The pilot has to recognise the front of a black toy quadcopter at 15 m. This arch over the body behind the nose helps with that.

Datum: body centre on the shell joint, x left, y to the tail, z up. The band sits on the ABS upper shell from y −18.6 to −7.4, in a seat 0.5 mm below the skin. The skin's half width grows from 12.2 mm at y −20 to 12.8 at y −2, and its crown from z 10.8 to 12.5. The seat has two vertical 1.6 mm holes at (±4.5, −13).

Two arms leave the body at 45 degrees through the band's lower edges. They are 8.1 mm wide and 4.6 high at 14 mm from the centre, and narrow outward.

The open battery hatch rests on top of the band near y −13, 4.6 mm ahead of its axle. A 5 N push at the hatch's end, 31.5 mm out, puts about 34 N there. Make 200,000 a year.

Colour is the purpose, so the piece is moulded in blue ABS and needs no paint or masking. ABS also bonds well to a shell of the same plastic.

The band is 0.95 mm thick. It stands 0.5 mm proud of the skin and leaves 0.05 mm for glue in the seat. The hatch's 34 N presses it against the shell beneath, so it needs no strength of its own as an arch.

Two pegs of 1.36 mm enter the 1.6 mm holes with 0.12 mm play on each side. They place the band while the glue sets, and their tips are tapered to find the holes. The lower edges are cut round the arms with a 0.1 mm gap. Both outer rims are rounded to 0.45 mm.

Everything draws up or down, so a plain two-part mould is enough.

CAD program (CadQuery, mm):

```python
"""Front band."""

import math
import cadquery as cq

DRAFT, RIB_DRAFT = 1.0, 0.6
SEAM = 0.1
GLUE_GAP = 0.05
PLAY = 0.12  # on each side of mouldings that go into each other
OVERRUN = 0.4  # lofts run on this far past the parting plane
BARREL = ((-20, 12.2, 10.8, 2.4), (-2, 12.8, 12.5, 2.7), (24, 13.6, 12.9, 3.1))  # y, half width, crown, fullness
SHELL_FRONT = -18.6
BAND_END = -7.4
BAND_PROUD, BAND_EDGE_R = 0.5, 0.45
BAND_SEAT = 0.5
BAND_FOOT = 1.2
BAND_PEGS = ((4.5, -13), (-4.5, -13))
PEG_D, PEG_L = 1.6, 2.3
ARM = ((14, 4.05, 4.6), (33.5, 2.9, 2.4))  # x, half width, height
ARM_FULL = 2.3
BOW_STEPS = 8  # spline spans in each half of a section


def slope(degrees):
    return math.tan(math.radians(degrees))


def bow(half, height, fullness, start=0.0, draft=0.0):
    """Bezier points from the foot of a section to its crown; fullness 2 is an ellipse, 3 is squarer."""
    k = (8 * 2 ** (-1 / fullness) - 4) / 3
    return [(half, start), (half - k * height * slope(draft), k * height), (k * half, height), (0, height)]


def bezier(points, t):
    weights = ((1 - t) ** 3, 3 * t * (1 - t) ** 2, 3 * t**2 * (1 - t), t**3)
    return tuple(sum(w * p[i] for w, p in zip(weights, points)) for i in (0, 1))


def arch(plane, origin, half, height, fullness):
    """Half a section on a plane, closed just past the parting."""
    points = bow(half, height, fullness, -OVERRUN, DRAFT)
    right = [bezier(points, i / BOW_STEPS) for i in range(BOW_STEPS + 1)]
    left = [(-x, z) for x, z in reversed(right[:-1])]
    dx, dz = (3 * (b - a) for a, b in zip(points[0], points[1]))
    return (
        cq.Workplane(plane, origin=origin)
        .spline(
            right + left,
            tangents=[(dx, dz), (dx, -dz)],
            parameters=[i / BOW_STEPS for i in range(2 * BOW_STEPS + 1)],
            scale=False,
        )
        .close()
        .val()
    )


def slab(y0, y1, start=0.0, draft=RIB_DRAFT):
    """What lies between two cross planes above the parting, with draft."""
    far = 16
    lean = far * slope(draft)
    return (
        cq.Workplane("YZ")
        .polyline([(y0, start), (y1, start), (y1 - lean, far), (y0 + lean, far)])
        .close()
        .extrude(20, both=True)
    )


def barrel(inset, y0, y1, start=0.0):
    """A length of the barrel above the parting, so far inside its skin."""
    sections = [arch("XZ", (0, y, 0), half - inset, crown - inset, full) for y, half, crown, full in BARREL]
    hull = cq.Workplane(obj=cq.Solid.makeLoft(sections))
    return hull.intersect(slab(y0, y1, start))


def arm(inset):
    """Half an arm along x, so far inside its skin."""
    root, tip = ARM
    rows = [
        [a + (b - a) * (x - root[0]) / (tip[0] - root[0]) for a, b in zip(root, tip)]
        for x in (root[0] - 2, tip[0])
    ]
    sections = [
        arch("YZ", (x - k * inset, 0, 0), half - inset, high - inset, ARM_FULL)
        for k, (x, half, high) in zip((1, 0), rows)
    ]
    return cq.Workplane(obj=cq.Solid.makeLoft(sections, True))


def peg(tip):
    """A locating peg that hangs from a band, with a lead-in."""
    r = PEG_D / 2 - PLAY
    return (
        cq.Workplane("XZ")
        .polyline([(0, tip + 4), (r, tip + 4), (r, tip + 0.3), (r - 0.25, tip), (0, tip)])
        .close()
        .revolve(360, (0, 0, 0), (0, 1, 0))
    )


crown = BARREL[0][2]
hollow = barrel(BAND_SEAT - GLUE_GAP, SHELL_FRONT - 1, BAND_END + 1, -OVERRUN / 2)
for x, y in BAND_PEGS:
    hollow = hollow.cut(peg(crown - PEG_L).translate((x, y, 0)))

part = barrel(-BAND_PROUD, SHELL_FRONT, BAND_END - 0.05, BAND_FOOT)
part = part.faces(">Y").edges(">Z").fillet(BAND_EDGE_R)
part = part.faces("<Y").edges(">Z").fillet(BAND_EDGE_R)
part = part.cut(hollow)
for angle in (-45, -135):  # front left, front right
    part = part.cut(arm(-SEAM).rotate((0, 0, 0), (0, 0, 1), angle))

result = part
```
